This part is the middle of a small servo motor's body. It holds the wound stator and joins the front and rear brackets. Sizes count from its front joint face and the motor axis.

- Brackets: joint faces 33.9 mm apart; each has a 55.97 mm spigot, 3 mm long, with an O-ring.
- Bracket outline to match: a 59.6 mm circle with four lands 40 mm wide, 60 mm across.
- Clamping screws: four M3, passing at x ±16, y ±26.7.
- Stator: steel ring 56.06 to 56.14 mm across, from 5.7 to 28.8 mm. A notch along its top is 2.1 mm wide, with its floor 26.8 mm from the axis.
- Torque on the stator: 2.2 N m, also at 95 °C.
- Heat: about 43 W passes from the stator to the brackets.
- A hood covers the top from 22 mm rearward.
- Earth current crosses both joints.
- Volume: 20,000 a year.

The section is the same from end to end, so I extrude it in 6063-T6, saw it and bore it. The alloy conducts heat well, and an extrusion needs no draft. The wall is 1.8 mm at the round parts. The lands' corners hold the four 3.4 mm screw holes, with 1.4 mm left to the bore.

The bore is 56 H7, so the stator is 0.03 to 0.14 mm tight when the heated housing shrinks on. At 95 °C aluminium gives back about 0.045 mm, and the loosest pair would slip. A reamed 1.98 mm hole therefore takes a 2 mm pin that reaches into the notch; it carries 2200/28 = 79 N. The hole lies 27.2 mm back, under the hood.

A shoulder, 0.6 mm high and 1 mm wide, stops the stator at 5.7 mm. Both mouths are chamfered to lead in the O-rings. The outside is coated black, but bore and joint faces stay bare for heat and earth.

The part in OpenSCAD (millimetres):

```openscad
// Stator housing.

$fn = 192;

SQUARE = 60;
LAND = 40;
LAND_R = 1.8;
TIE_CORNER = 2.8;
RELIEF_R = 29.8;
RELIEF_BLEND = 2;
HOUSING_AT = 11.3;
REAR_AT = 45.2;
HOUSING_L = REAR_AT - HOUSING_AT;
HOUSING_BORE = 56;
LEAD_IN = 0.4;
TIE_X = 16;
TIE_Y = 26.7;
TIE_HOLE = 3.4;
TIES = [for (sy = [1, -1], sx = [-1, 1]) [sx * TIE_X, sy * TIE_Y]];
STACK_AT = 17;
// the shoulder in the housing on which the yoke stops
STOP_H = 0.6;
STOP_W = 1;
STOP_RAMP = 1.4;
PIN_D = 2;
PIN_L = 3;
PIN_TIGHT = 0.02;
PIN_AT = 38.5;
STOP_Z = STACK_AT - HOUSING_AT;
STOP_R = HOUSING_BORE / 2 - STOP_H;
STATOR_SEAT = [
    [HOUSING_BORE / 2 + LEAD_IN, HOUSING_L],
    [HOUSING_BORE / 2, HOUSING_L - 0.6],
    [HOUSING_BORE / 2, STOP_Z],
    [STOP_R, STOP_Z],
    [STOP_R, STOP_Z - STOP_W],
    [HOUSING_BORE / 2, STOP_Z - STOP_W - STOP_RAMP],
    [HOUSING_BORE / 2, 0.6],
    [HOUSING_BORE / 2 + LEAD_IN, 0]
];
eps = 0.01;

module rounded_rectangle(x, y, r) {
    offset(r = r)
        square([x - 2 * r, y - 2 * r], center = true);
}

module body_outline() {
    // blend the inner corners between the relief and the lands
    offset(r = -RELIEF_BLEND)
        offset(delta = RELIEF_BLEND)
            union() {
                circle(r = RELIEF_R);
                rounded_rectangle(SQUARE, LAND, LAND_R);
                rounded_rectangle(LAND, SQUARE, TIE_CORNER);
            }
}

module stator_seat() {
    mouth_r = HOUSING_BORE / 2 + LEAD_IN;
    rotate_extrude()
        polygon(concat(STATOR_SEAT, [
            [mouth_r, -eps],
            [0, -eps],
            [0, HOUSING_L + eps],
            [mouth_r, HOUSING_L + eps]
        ]));
}

module housing() {
    difference() {
        linear_extrude(HOUSING_L)
            body_outline();
        stator_seat();
        for (p = TIES)
            translate([p[0], p[1], -eps])
                cylinder(h = HOUSING_L + 2 * eps, d = TIE_HOLE);
        // under the power hood
        translate([0, SQUARE / 2 - PIN_L, PIN_AT - HOUSING_AT])
            rotate([-90, 0, 0])
                cylinder(h = PIN_L + eps, d = PIN_D - PIN_TIGHT);
    }
}

housing();
```
